Inside an ROV's dry hull tube, power converters lose their heat through a pad that must be pressed on the wall with at least 1 kN. This part makes that force, 20 a year. From the tube's axis, the bore's radius is 45 mm, and a 16 mm wide post from the pad carries a 45° ramp that rises sternward from 26 mm height at x 10 mm. An M5 screw along x, 35.5 mm above the axis, is tightened from the bow to 3 N m and draws the part up the ramp. There is free room to x 16 mm.

The screw pulls with about 3 / (0.2 × 0.005) = 3 kN. With ramp and crown greased, friction is about 0.3 on ramp and bore, and that becomes 3 / (1.86 + 0.3) = 1.4 kN against the wall, above the 1 kN asked. A 45° ramp does not lock at that friction, so the chassis comes free when the screw is slackened. Both rest on the grease: the post is bare aluminium too, and dry the pair rubs at about 1, so the wedge would jam on the ramp. Grease both faces before the wedge goes in.

I profile the wedge from 6061-T6 plate, 14 mm long and as wide as the post. The crown is ball-milled to the bore's 45 mm radius. It then bears on its full 14 × 16 mm, at about 6 MPa, and does not dig in with two edges.

The screw hole is 7 mm. That leaves 1 mm round the M5 screw, so the wedge can rise as it is drawn in. In the dry tube it is only tumbled and stays bare.

CAD program (CadQuery, mm):

```python
"""Clamp wedge."""

import cadquery as cq

TUBE_BORE = 90
STEM_HALF_L = 10
STEM_W = 16
WEDGE_L, WEDGE_FOOT, WEDGE_SCREW_Z = 14, 26, 35.5  # 45 degrees; 3 N m on its M5 screw, from the bow, presses the pad on the bore with 1.4 kN

WEDGE = [(STEM_HALF_L, WEDGE_FOOT), (WEDGE_L, WEDGE_FOOT), (WEDGE_L, TUBE_BORE / 2), (0, TUBE_BORE / 2), (0, WEDGE_FOOT + STEM_HALF_L)]
WEDGE_HOLE = cq.Workplane("YZ").center(0, WEDGE_SCREW_Z).circle(7 / 2).extrude(WEDGE_L)

wedge = (
    cq.Workplane("XZ")
    .polyline(WEDGE)
    .close()
    .extrude(STEM_W / 2, both=True)
    .intersect(cq.Workplane("YZ").circle(TUBE_BORE / 2).extrude(WEDGE_L))
    .cut(WEDGE_HOLE)
)

result = wedge
```
